- Holds the hand of a robot arm at its wrist hinge, and clamps the hinge together.
- What it passes through, from right to left: a hand plate of 6.35 mm, a spacer sleeve of 71.1 mm, a second hand plate of 6.35 mm, and a gear's web of 3.5 mm. Plates and gear are bored 12.00 mm, the sleeve 12.02 mm.
- All of these turn together; the bearings run on the sleeve. The stack must be pressed tight, without play.
- It goes in from the right. On the left there is room for a thick washer, 6.4 x 17 x 3, and an M6 screw head inside the gear's recess.
- Radial load: up to 1.2 kN, mostly from the gear's teeth.
- Works bare in rain and dust, and has to come out again for service. One a year.

The axle acts as a bolt with an exact shank. It has a head at one end and an M6 thread inside the other, so a short screw and washer pull the stack together from the left.

The shank is 11.97 mm, a sliding fit in the 12 mm bores, so it pushes in and out by hand and still centres gear and plates. Its length is 86.8 mm. The stack measures 71.1 + 2 × 6.35 + 3.5 = 87.3 mm, so the washer meets the gear's web 0.5 mm before the axle's end and the screw's force goes into the stack.

The head is 26 mm across and 4 mm thick, for a broad seat on the right plate. Two flats, 22 mm across, are milled on it for a spanner. On a plain round head a spanner finds no hold, and the axle can spin with its screw when that is undone against its thread locker. Shear is low: 1,200 N on the 84 mm² round the M6 thread is 14 MPa.

Stainless steel 303 needs no coating, which would spoil the fit, and it turns well. The piece is turned against the tailstock, as it is slender.

The model, in build123d:

```python
"""Wrist axle."""

from math import radians, sin, tan
from build123d import *

PITCH = {3: 0.5, 4: 0.7, 5: 0.8, 6: 1, 8: 1.25}
CORE = {3: 2.5, 4: 3.3, 5: 4.2, 6: 5, 8: 6.8}
EDGE = 0.5  # lead-in on turned edges, seats and reamed holes
PITCH_FACE = 10
HAND_HALF = 42
GEAR_RECESS = 6.5
HEAD_FLATS = 22  # across the head, for a spanner


def rounded(points):
    """A face from corners (x, y) or (x, y, radius)."""
    ends = []
    for k, (x, y, *radius) in enumerate(points):
        corner = Vector(x, y)
        back, ahead = ((Vector(points[j][:2]) - corner).normalized() for j in (k - 1, (k + 1) % len(points)))
        half = radians(back.get_angle(ahead)) / 2
        run = radius[0] / tan(half) if radius else 0
        crown = corner + (back + ahead).normalized() * (radius[0] / sin(half) - radius[0]) if radius else None
        ends.append((corner + back * run, crown, corner + ahead * run))
    edges = []
    for (start, crown, end), following in zip(ends, ends[1:] + ends[:1]):
        edges += [Edge.make_three_point_arc(start, crown, end)] if crown else []
        edges += [Edge.make_line(end, following[0])]
    face = Face(Wire(edges))
    return face if face.normal_at().Z > 0 else -face


def broken(profile):
    """A turned profile of (radius, z); a third number chamfers that corner."""
    points = []
    for k, (r, z, *size) in enumerate(profile):
        for j in (k - 1, (k + 1) % len(profile)) if size else ():
            step = (Vector(profile[j][:2]) - Vector(r, z)).normalized() * size[0]
            points.append((r + step.X, z + step.Y))
        points += [] if size else [(r, z)]
    return points


def turned(profile):
    revolve(Plane.XZ * rounded(broken(profile)), Axis.Z)


def tapped(d, depth, places):
    """Blind threads, drilled three pitches deeper."""
    deep = depth + 3 * PITCH[d]
    with BuildPart() as hole:
        turned([(0, 0), (d / 2, 0), (d / 2, -depth), (CORE[d] / 2, -depth), (CORE[d] / 2, -deep), (0, -deep - 0.3 * CORE[d])])
    with Locations(*places):
        add(hole.part, mode=Mode.SUBTRACT)


def headed_axle(length):
    """12 across, with its head below z = 0."""
    return [(0, -4), (13, -4, 1), (13, 0), (5.985, 0), (5.985, length, EDGE), (0, length)]


AXLE_SHORT = 0.7
WRIST_AXLE = headed_axle(2 * HAND_HALF + PITCH_FACE - GEAR_RECESS - AXLE_SHORT)
profile = WRIST_AXLE

with BuildPart() as axle:
    turned(profile)
    Box(HEAD_FLATS, 30, 200, mode=Mode.INTERSECT)  # wider than the shank, so it trims the head alone
    tapped(6, 16, [(0, 0, profile[-1][1])])

result = axle.part
```
